Under the nose of a cleaning robot, something must stop objects taller than about 25 mm before they reach the front castor, yet let litter 14 mm high pass. It hangs from the flat underside of a steel beam 48 mm above the floor, which has two M3 threads 132 mm apart across the robot. Measured from the midpoint between those threads, the beam runs from 31 mm ahead to 31 mm behind. The castor swivels 76 mm behind within a radius of 38 mm, and two side brushes 168 mm across turn 18 mm behind and 178 mm to each side. The drive wheels can push with 300 N before they slip. The place is wet and dusty, and 300 are needed a year.

A low plate on spacers is all this needs. At 300 a year a mould would not pay, so it is printed in PA12 and dyed black, with spacers and plate in one piece.

The plate is 3 mm thick with its underside 24 mm above the floor, so litter of 14 mm passes. It is 154 mm wide, 17 mm short of each brush, and ends 5 mm ahead of the castor's swing. At each end a small fin slopes down a further 5 mm.

Two 8 mm posts carry the screws. Two 5 mm posts and a tube of 20 mm with a 3 mm wall also reach up to the beam. The tube stands behind the screws, so a push of 300 N, 22.5 mm below the beam, would be held over a base of 22 mm. That puts about 150 N on each screw. The plate alone couldn't pass this on: each screw stands 56 mm out from the tube's side, so the plate, 42 mm by 3 mm in section, would be bent to about 130 MPa, and printed PA12 breaks at about 48 MPa. So each screw post has a web 4 mm thick behind it, as high as the post and reaching 22 mm back from the screw, which gives each screw a base of its own. The 150 N bends a web, 21 mm high, to about 11 MPa, and the whole push at one end of the plate bends the nearer web to about 25 MPa. The plate also has two 5 mm holes.

The model, in CadQuery:

```python
"""Nose guard. Fends off what is too tall for the front castor, and lets litter pass under it.
It is drawn in its place on the robot: the floor is z = 0, the front is toward -y, and the midpoint between the beam's threads is (0, -254, 48)."""

import cadquery as cq

SIDES = (1, -1)
CLEAR = {3: 3.4, 4: 4.5, 5: 5.5, 6: 6.6}
WALL = 3
BEAM_Z = 48
NOSE_GUARD_X, NOSE_GUARD_Y, NOSE_GUARD_Z, NOSE_FIN = 77, (-263, -221), 24, (27, 5)
POST_Y, POSTS, NOSE_BOSS, NOSE_HOLE, NOSE_HOLE_D = -254, [(66, 8), (15, 5)], (-242, 20), (57, -237), 5
NOSE_WEB = (4, 22)  # behind each screw post: its thickness, and its reach from the screw

(length, drop), top = NOSE_FIN, NOSE_GUARD_Z + WALL
bottom_plane = cq.Workplane("XY", origin=(0, 0, NOSE_GUARD_Z))
top_plane = cq.Workplane("XY", origin=(0, 0, top))

part = (
    bottom_plane
    .center(0, sum(NOSE_GUARD_Y) / 2)
    .rect(2 * NOSE_GUARD_X, NOSE_GUARD_Y[1] - NOSE_GUARD_Y[0])
    .extrude(WALL)
)

for s in SIDES:
    fin = [(s * NOSE_GUARD_X, NOSE_GUARD_Z), (s * (NOSE_GUARD_X - length), NOSE_GUARD_Z), (s * NOSE_GUARD_X, NOSE_GUARD_Z - drop)]
    part = part.union(
        cq.Workplane("XZ", origin=(0, NOSE_GUARD_Y[0] + WALL, 0)).polyline(fin).close().extrude(WALL)
    )

# The web gives the screw a base of its own, so the plate needn't carry the push to the tube.
part = part.union(
    top_plane
    .pushPoints([(s * POSTS[0][0], POST_Y + NOSE_WEB[1] / 2) for s in SIDES])
    .rect(*NOSE_WEB)
    .extrude(BEAM_Z - top)
)

for x, d in POSTS:
    part = part.union(
        top_plane.pushPoints([(s * x, POST_Y) for s in SIDES]).circle(d / 2).extrude(BEAM_Z - top)
    )

part = part.union(
    top_plane
    .center(0, NOSE_BOSS[0])
    .circle(NOSE_BOSS[1] / 2)
    .circle(NOSE_BOSS[1] / 2 - WALL)
    .extrude(BEAM_Z - top)
)

screw_holes = (
    bottom_plane
    .pushPoints([(s * POSTS[0][0], POST_Y) for s in SIDES])
    .circle(CLEAR[3] / 2)
    .extrude(BEAM_Z)
)
plate_holes = (
    bottom_plane
    .pushPoints([(s * NOSE_HOLE[0], NOSE_HOLE[1]) for s in SIDES])
    .circle(NOSE_HOLE_D / 2)
    .extrude(WALL)
)

result = part.cut(screw_holes).cut(plate_holes)
```
